Please design the ring that holds a 60 mm funnel on a school retort stand. The funnel is dropped in from above and must rest by its cone, without falling through.

The ring lies level, with its centre 106 mm from the axis of the upright, in line with the larger rings below it. A straight stem of 5.5 mm steel wire comes out from the upright in the plane of the ring, pointing at its centre. The stem is cut to whatever length your ring needs, and the two stay joined for good.

Allow for 10 N anywhere on the ring, the worst place being the side farthest from the stem. It is used near a hotplate, and wiped with water, detergent and 70% ethanol. Schools compare prices, so keep it cheap. Yearly quantity: 20,000.

Wire does this job with almost no waste: C10C steel, coiled to a ring, butt-welded shut, welded to the stem and only then painted black, so that no weld is left bare.

The ring is 62 mm outside and 51 mm inside. A 60 mm rim therefore overhangs the opening by 4.5 mm all round, and the cone settles before the rim gets there.

I use the stem's own 5.5 mm wire, so both sides of the weld are equally thick and one stock serves for both. Strength doesn't decide it: 10 N at the far side twists each half of the ring by 5 × 56.5 ≈ 283 N·mm, or 16 × 283 / (π × 5.5³) ≈ 9 MPa beside the stem.

The butt joint sits 5 mm to one side of the stem's axis. The stem's edge is at 2.75 mm, so the two welds don't fall on the same spot. The butt's bead stands 0.25 mm proud of the wire.

The part in build123d (millimetres):

```python
"""Small ring, level in XY with its centre at the origin; the stem comes in from +Y, where the upright's axis is at y = 106."""

from math import sqrt
from build123d import *

wire_d = 5.5
ring_sizes = (62, 82, 96)
butt_x, butt_w, butt_h = 5, 2, 0.25  # the bead of each ring's butt weld, beside the stem


def butt(size):
    """Where a ring's ends are welded together; z runs along the wire."""
    r = (size - wire_d) / 2
    at = Vector(butt_x, sqrt(r**2 - butt_x**2))
    return Plane(at, x_dir=-at, z_dir=(at.Y, -at.X, 0))


size = ring_sizes[0]

with BuildPart() as p:
    Torus((size - wire_d) / 2, wire_d / 2)
    with Locations(butt(size)):
        Torus(wire_d / 2 + butt_h - butt_w / 2, butt_w / 2)

result = p.part
```
